The face of our tester needs a label that carries the scales for its two knobs. Take the case centre as datum, y up the face.

It lies in a recess 52 mm wide and 0.8 mm deep, whose lower edge is at y = -35. The meter's bezel begins at y = 5.4. Holes in the face below it are 10.4 mm at (±16, -10.7) for the knobs, 3.4 mm at (0, -10.7) for a lamp and 6.6 mm at (0, -23.8) for a push button.

The knobs' skirts are 11.6 mm across, and their undersides turn 1.3 mm above the recess floor. Each knob sweeps 270 degrees of useful travel, centred on straight up. The marks must show outside the skirts and survive daily wiping and fingers. The label is placed by hand. Indoor use, 10,000 a year.

Fingers rub this face all day, so the scales are engraved lines and not surface ink. White adhesive PET film, 0.5 mm thick, takes lines 0.3 mm deep and keeps 0.2 mm beneath them. A laser engraves the scales, then cuts holes and outline, so no printing is needed. Left bare, the lines would be white on white and hardly show. So they are filled with black paint and the face is wiped clean, before the holes and outline are cut, which keeps paint off the edges; the paint then lies below the surface that fingers rub.

The film lies 0.3 mm below the recess edge, which protects its border, and 0.8 mm under the knobs. At 51.4 x 39.2 mm it has about 0.3 mm to spare at the sides and bottom and 0.9 mm to the bezel.

Every hole is 0.4 mm larger than the one in the face, so a label placed 0.2 mm off still does not cover an edge.

Each scale is an arc of 6.4 mm radius, just outside the 5.8 mm skirt, with seven ticks 45 degrees apart. The ticks are 1.1 mm long and point outwards.

The model, in OpenSCAD:

```openscad
// Label.

$fn = 96;

KNOB_X = 16;
KNOB_Y = -10.7;
START_Y = -23.8;
KNOBS = [[-KNOB_X, KNOB_Y], [KNOB_X, KNOB_Y]];
KEY_R = 4.7;
CAP_D = 6;
LED_D = 3;
FACE_HOLES = [
    for (at = KNOBS) [at, 2 * KEY_R + 1],
    [[0, KNOB_Y], LED_D + 0.4],
    [[0, START_Y], CAP_D + 0.6]
];
LABEL_HOLES = [for (h = FACE_HOLES) [h[0], h[1] + 0.4]];
LABEL = [51.4, 39.2, 0.5];  // film thick enough to engrave
LABEL_R = 1.2;
LABEL_Y = -15.1;

// both scales are engraved, then filled with black paint
SCALE_R = 6.4;
SCALE_SWEEP = 270;
TICKS = 7;
TICK_L = 1.1;
LINE_W = 0.3;
LINE_DEPTH = 0.3;

eps = 0.01;

tick_angles = [for (k = [0 : TICKS - 1]) 90 - SCALE_SWEEP / 2 + k * SCALE_SWEEP / (TICKS - 1)];

function polar(r, angle) = [r * cos(angle), r * sin(angle)];

function arc(r, from, to, steps = 72) =
    [for (i = [0 : steps]) polar(r, from + (to - from) * i / steps)];

start = tick_angles[0];
end = tick_angles[TICKS - 1];
inner_r = SCALE_R - LINE_W / 2;
outer_r = SCALE_R + LINE_W / 2;

module ticks() {
    for (a = tick_angles)
        rotate(a)
            translate([SCALE_R, -LINE_W / 2])
                square([TICK_L, LINE_W]);
}

module dial() {
    polygon(concat(arc(outer_r, start, end), arc(inner_r, end, start)));
    // round line ends
    for (a = [start, end])
        rotate(a)
            translate([SCALE_R, 0])
                circle(d = LINE_W);
    ticks();
}

module outline() {
    translate([0, LABEL_Y])
        offset(r = LABEL_R)
            square([LABEL[0] - 2 * LABEL_R, LABEL[1] - 2 * LABEL_R], center = true);
}

module label() {
    difference() {
        linear_extrude(LABEL[2])
            difference() {
                outline();
                for (h = LABEL_HOLES)
                    translate(h[0])
                        circle(d = h[1]);
            }
        for (at = KNOBS)
            translate([at[0], at[1], LABEL[2] - LINE_DEPTH])
                linear_extrude(LINE_DEPTH + eps)
                    dial();
    }
}

label();
```
